A stay limits how far the cabinet door of a driverless tugger swings, and this part anchors the stay to the door's 1.5 mm sheet. With the door shut, take the cabinet's front plane, the door's middle and the cabinet's underside as datum. The door's inner face is 18.5 mm ahead of the plane; the stay turns on an M4 shoulder screw 2 mm behind it and 82 mm toward the hinges, and lies on this part's upper face, 35 mm up. The cabinet's front lip reaches 28 mm up, and must pass beneath. The door's seal leaves 350 mm of width free. If someone pushes the open door, the stay pulls with up to 250 N, inward at 38° to the door and toward the hinges. An earthing lead also needs an M4 thread. 30 a year.

The pull has a part of 250 × sin 38° = 154 N that tries to tear the anchor off thin sheet. A small bracket would dent the door there, so I spread the load with a rib on edge, 340 mm long, welded to the inner face. It ends 5 mm short of the seal on each side.

It is laser-cut from 4 mm S235. That takes the M4 threads directly, and leaves 3 mm above the cabinet's lip.

At the pivot a tongue reaches 29 mm from the door, 24 mm wide at its tip and 74 mm at its root. It stands stiffly in the plane of the stay's pull. On the hinge side the rib is 17 mm deep; toward the free edge, away from the stay, it tapers to 8 mm.

The earthing lead's thread is 145 mm toward the hinges, where the lead moves little as the door swings.

The part in CadQuery (millimetres):

```python
"""Door rib. On edge inside the door; it carries the stay's pivot and the bonding lead.
x runs from the door's middle away from the hinges, and y to the rear from the cabinet's front plane;
z = 0 is the rib's underside, 31 mm above the cabinet's underside."""

import cadquery as cq

THIN = 1.5
PLATE = 4
DOOR_Y = -20
STAY_PIVOT = cq.Vector(-82, 2)
RIB_X = 170
BOND_AT = (-145, -9)

face, edge, x, y = DOOR_Y + THIN, -1.5, STAY_PIVOT.x, STAY_PIVOT.y + 8.5
rib = (
    cq.Workplane("XY")
    .polyline([
        (-RIB_X, face), (RIB_X, face), (RIB_X, face + 8), (x + 37, edge),
        (x + 12, y), (x - 12, y), (x - 37, edge), (-RIB_X, edge),
    ])
    .close()
    .pushPoints([(x, STAY_PIVOT.y), BOND_AT])
    .circle(4 / 2)
    .extrude(PLATE)
)

result = rib
```
